A connector blade, 1.2 thick, plugs between two equal jaws; this part is one jaw. A busbar module has six such pairs, which makes 480,000 jaws a year.

- The jaws are welded to the two sides of a copper plate 1.5 thick and 7 wide. The blade comes straight towards the plate's front edge, the datum.
- Each pair carries 32 A.
- Each jaw presses on the blade with at least 15 N.
- The blade may arrive 0.4 off centre, but it floats and centres itself between the jaws.
- The plastic channel round a pair narrows from 6.2 wide at the datum to 5.9 at its end, 14.8 in front of the datum.
- Ambient up to +60 °C, with the heat of the current on top.

A jaw must conduct and stay springy when warm. Phosphor bronze does both; plain copper would relax. It is stamped and bent from 0.7 strip and tinned.

At 7 wide, a pair has 9.8 mm², or 3.3 A/mm². A flat lap of 5.5 is welded to the plate. From the plate's edge the arm leans in by 3.6°, so that two jaws just meet 12 in front of it. The blade then bends each by 0.6, for 3 × 110,000 × 0.2 × 0.6 / 12³ = 23 N. The stress at the root is about 480 MPa, which calls for a hard spring temper.

The tip flares out again by 38°. The mouth of a pair is about 2.5 wide and catches a blade that is off centre. The whole jaw ends 14.5 in front of the plate, inside the channel.

The model, in CadQuery:

```python
"""Contact leaf. One jaw of a socket: lap, sprung arm and flared tip. The origin is on the plate's side, at its front edge."""

import math

import cadquery as cq

BRANCH_W = 7
LEAF_T, LEAF_R, LEAF_LEGS, LEAF_BENDS = 0.7, 1.4, (5.5, 11.8, 1.6), (3.6, 38)  # a pair meets at rest and grips a connector's blade of 1.2

heading = -90
line = cq.Workplane("XY").moveTo(LEAF_T / 2, LEAF_LEGS[0]).polarLine(LEAF_LEGS[0], heading)
for angle, length in zip((-LEAF_BENDS[0], LEAF_BENDS[1]), LEAF_LEGS[1:]):
    chord = 2 * (LEAF_R + LEAF_T / 2) * math.sin(math.radians(abs(angle) / 2))
    direction = math.radians(heading + angle / 2)
    heading += angle
    line = line.tangentArcPoint(
        (chord * math.cos(direction), chord * math.sin(direction))
    ).polarLine(length, heading)

result = (
    cq.Workplane("XZ", origin=(0, LEAF_LEGS[0], 0))
    .moveTo(LEAF_T / 2, 0)
    .rect(LEAF_T, BRANCH_W)
    .sweep(line.wire())
)
```
